- Output shaft of a hand-held mixer. It carries a screwed-in paddle and is driven by a gear.
- Positions run along its axis from the gearbox joint, z = 0, positive toward the paddle.
- Tail: needle bearing for an 8 mm shaft, z = -10.9 to -0.9.
- Gear: 13 mm bore, z = 58 to 79, with a 5 x 6.5 Woodruff key at z = 68 and a retaining ring behind it.
- Ball bearing 15 x 32 x 9, z = 96 to 105, which must take paddle thrust both ways.
- Lip seal 22 x 32 x 7, z = 106.2 to 113.2, already in the housing when the shaft goes in from the front.
- The housing ends at z = 116.
- Paddle: M14 x 2 male thread, 18 mm long, with a plain run-out at its shoulder; tightened with 22 mm spanners.
- Load: up to 25 N m, in wet mortar. Speed: up to 770 rpm, unloaded.
- 30,000 a year.

The needles run directly on the tail, so the shaft needs a hard surface there and a tough core at the key. I choose 42CrMo4, turned, milled, hardened and ground on the seats, with the thread left soft.

Diameters rise from 8 to 13, 15, 22 and 25 mm toward the nose, so everything slides on from the tail. The shoulder at z = 105 pushes on the ball bearing one way; a ring in a groove behind the bearing takes the pull.

The key seat is 4.5 mm deep and is the weakest place. A round core of 8.5 mm remains under it: 16 x 25,000 / (π x 8.5³) = about 210 MPa from torque alone. The gear's side push adds bending, so fatigue there is to be tested.

A 30° cone on the shoulder opens the seal's lip during assembly. The nose starts 0.5 mm clear of the housing. Its thread is 24 mm deep, and a 14.5 mm counterbore clears the paddle's run-out. Two flats, 12 mm long, take the spanner.

CAD program (CadQuery, mm):

```python
"""Spindle."""

import math
import cadquery as cq

TIGHT = 0.005
BEARING_6002 = (15, 32, 9)
SEAL = (22, 32, 7)
GEAR_SEAT_D = 13
GEAR_Z = 58
GEAR_LENGTH = 21
MAIN_BEARING_Z = 96
RING_13 = (12.4, 17, 1)
RING_15 = (14.3, 19, 1)
RING_GROOVE = 1.1
SEAL_LEAD, SEAL_LEAD_ANGLE = 1, 30  # a cone on the spindle opens the seal's lip, DIN 3760
WOODRUFF = 5
WOODRUFF_D = 16
WOODRUFF_SEAT = 4.5
WOODRUFF_Z = 68
NECK_END = 116
NOSE_END, NOSE_D, SPANNER, FLATS_LENGTH = 136, 25, 22, 12
THREAD, THREAD_PITCH, THREAD_DEPTH, TAP_DRILL_DEPTH, COUNTERBORE = 14, 2, 24, 28, (14.5, 3)  # M14 x 2 paddle thread


def tan(degrees):
    return math.tan(math.radians(degrees))


THRUST_Z = MAIN_BEARING_Z + BEARING_6002[2]
SPINDLE = (-10, (8, 1), (GEAR_SEAT_D - 0.02, GEAR_Z - RING_GROOVE), (RING_13[0], GEAR_Z), (GEAR_SEAT_D - 0.02, GEAR_Z + GEAR_LENGTH),
           (15, MAIN_BEARING_Z - RING_GROOVE), (RING_15[0], MAIN_BEARING_Z), (15 + TIGHT, THRUST_Z),
           (SEAL[0], NECK_END + 0.5), (NOSE_D, NOSE_END))


def stepped(start, *steps):
    """The half profile of the steps, with the seal's lead at the thrust shoulder."""
    points = [(0, start)]
    for d, end in steps:
        if start == THRUST_Z:
            points += [(d / 2 - SEAL_LEAD, start), (d / 2, start + SEAL_LEAD / tan(SEAL_LEAD_ANGLE))]
        else:
            points.append((d / 2, start))
        points.append((d / 2, end))
        start = end
    return points + [(0, start)]


spindle = cq.Workplane("XZ").polyline(stepped(*SPINDLE)).close().revolve(360, (0, 0), (0, 1))

spindle = (
    spindle
    .faces(">Z").workplane(origin=(0, 0, NOSE_END))
    .hole(THREAD - THREAD_PITCH, TAP_DRILL_DEPTH)
    .faces(">Z").workplane(origin=(0, 0, NOSE_END))
    .cboreHole(THREAD, *COUNTERBORE, depth=THREAD_DEPTH)  # clears the stud's run-out
)

flats = (
    cq.Workplane("XY", origin=(0, 0, NOSE_END))
    .pushPoints([(0, -SPANNER), (0, SPANNER)])
    .rect(NOSE_D, SPANNER)
    .extrude(-FLATS_LENGTH)
)
woodruff = (
    cq.Workplane("XZ")
    .center(GEAR_SEAT_D / 2 - WOODRUFF_SEAT + WOODRUFF_D / 2, WOODRUFF_Z)
    .circle(WOODRUFF_D / 2)
    .extrude(WOODRUFF / 2, both=True)
)

result = spindle.cut(flats).cut(woodruff)
```
